A motor tooth is wound directly with 0.25 mm enamelled wire, and this piece keeps the wire off the steel at the tooth's end. x runs across the tooth, y outward from the motor's axis, z up from the tooth's end.

- One piece must serve both ends of all twelve teeth: 1,440,000 a year.
- Tooth: stem 4.6 mm wide from y = 16.5 to 23.8; shoe 6.4 mm wide, on a 31 mm bore; two 1.2 mm holes at (±1.3, 25.7).
- End turns: 1.8 mm deep at the shoe, 3.5 mm at the yoke.
- Two 1 mm terminal pins at (±2.4, 25), at least 1 mm from the steel.
- A circuit board rests at z = 5.4.
- At some teeth a housing rib 2.2 mm wide comes in on the centre line, beyond y = 25.1 and down to z = 1.6. It sets the stator's angle.
- Stay within a 53.3 mm circle. Windings reach 110 °C on a 310 V supply.

The winding's heat and voltage call for a stiff, flame-retardant insulator, and PBT with 30% glass moulds well in walls of about 1 mm.

A bridge 1.2 mm thick covers the stem, with edges rounded to 0.2 mm for the wire. The inner cheek is 3.3 mm high, just above the end turns at the shoe. The outer cheek is 12 mm wide and 3.9 mm high; there the turns stand higher, and a 3 mm post backs them at the middle. The post rises to 5.4 mm and carries the board.

Two bosses hold the pins in holes 2.7 mm deep, which leaves 1.2 mm of plastic over the steel. The gap between the bosses, 2.5 mm at their tops, takes the housing rib with about 0.15 mm a side, so one shape works at both ends.

Two 1.14 mm pegs locate the piece in the yoke. The mould is gated on a peg's tip, where the vestige stands free in the tooth's hole.

The part in CadQuery (millimetres):

```python
"""End insulator. Stands on a tooth's end by two pegs; the coil lies on its bridge, between two cheeks."""

from math import radians, tan
import cadquery as cq

CORE_DRAFT = 3
MOULD_DRAFT = 0.6
STATOR_BORE = 31
STEM_W, YOKE_Y, SHOE_Y, SHOE_W, SHOE_SLOPE = 4.6, 23.8, 16.5, 6.4, 20
PEG_D, PEG_L, PEG_X, PEG_Y = 1.2, 1.2, 1.3, 25.7  # in the back of the yoke, where the flux is least
FILM = 0.2
BRIDGE_T, CHEEK_T, INNER_CHEEK_H, OUTER_CHEEK_H, OUTER_CHEEK_W = 1.2, 0.9, 3.3, 3.9, 12
POST_W, POST_H = 3, 5.4
PIN_D = 1
PIN_X = 2.4
PIN_Y = 25
PIN_BOSS_D = 2.4
PIN_FIT, PIN_SEAT = 0.01, OUTER_CHEEK_H - BRIDGE_T  # the pins are knurled where they sit in plastic

PEGS = [(-PEG_X, PEG_Y), (PEG_X, PEG_Y)]
PINS = [(-PIN_X, PIN_Y), (PIN_X, PIN_Y)]

SHOE_SIDE = [(SHOE_W / 2, STATOR_BORE / 2 - 1), (SHOE_W / 2, SHOE_Y - (SHOE_W - STEM_W) / 2 * tan(radians(SHOE_SLOPE))), (STEM_W / 2, SHOE_Y)]

bridge_l = PEG_Y + PEG_D - SHOE_Y
insulator = (
    cq.Workplane("XY")
    .moveTo(0, SHOE_Y - CHEEK_T / 2 + bridge_l / 2)
    .rect(STEM_W, bridge_l)
    .extrude(BRIDGE_T, taper=MOULD_DRAFT)
    .edges(">Z and |Y")
    .fillet(FILM)
)

bore = cq.Workplane("XY").circle(STATOR_BORE / 2 + 0.1).extrude(INNER_CHEEK_H, taper=-MOULD_DRAFT)
inner_cheek = (
    cq.Workplane("XY", origin=(0, -0.1, 0))
    .polyline(SHOE_SIDE + [(-x, y) for x, y in SHOE_SIDE[::-1]])
    .close()
    .extrude(INNER_CHEEK_H, taper=MOULD_DRAFT)
    .cut(bore)
)
insulator = insulator.union(inner_cheek)

for width, height in ((OUTER_CHEEK_W, OUTER_CHEEK_H), (POST_W, POST_H)):
    insulator = insulator.union(
        cq.Workplane("XY")
        .moveTo(0, YOKE_Y + CHEEK_T / 2)
        .rect(width, CHEEK_T)
        .extrude(height, taper=MOULD_DRAFT)
    )

for x, y in PINS:
    boss = cq.Sketch().rect(PIN_BOSS_D, PIN_BOSS_D).vertices().fillet(CHEEK_T - 0.1)
    insulator = insulator.union(
        cq.Workplane("XY", origin=(x, y, 0)).placeSketch(boss).extrude(OUTER_CHEEK_H, taper=MOULD_DRAFT)
    )

insulator = (
    insulator.copyWorkplane(cq.Workplane("XY", origin=(0, 0, OUTER_CHEEK_H)))
    .pushPoints(PINS)
    .hole(PIN_D - PIN_FIT, PIN_SEAT)
)

pegs = cq.Workplane("XY").pushPoints(PEGS).circle(PEG_D / 2 - 0.03).extrude(-PEG_L, taper=CORE_DRAFT)

result = insulator.union(pegs)
```
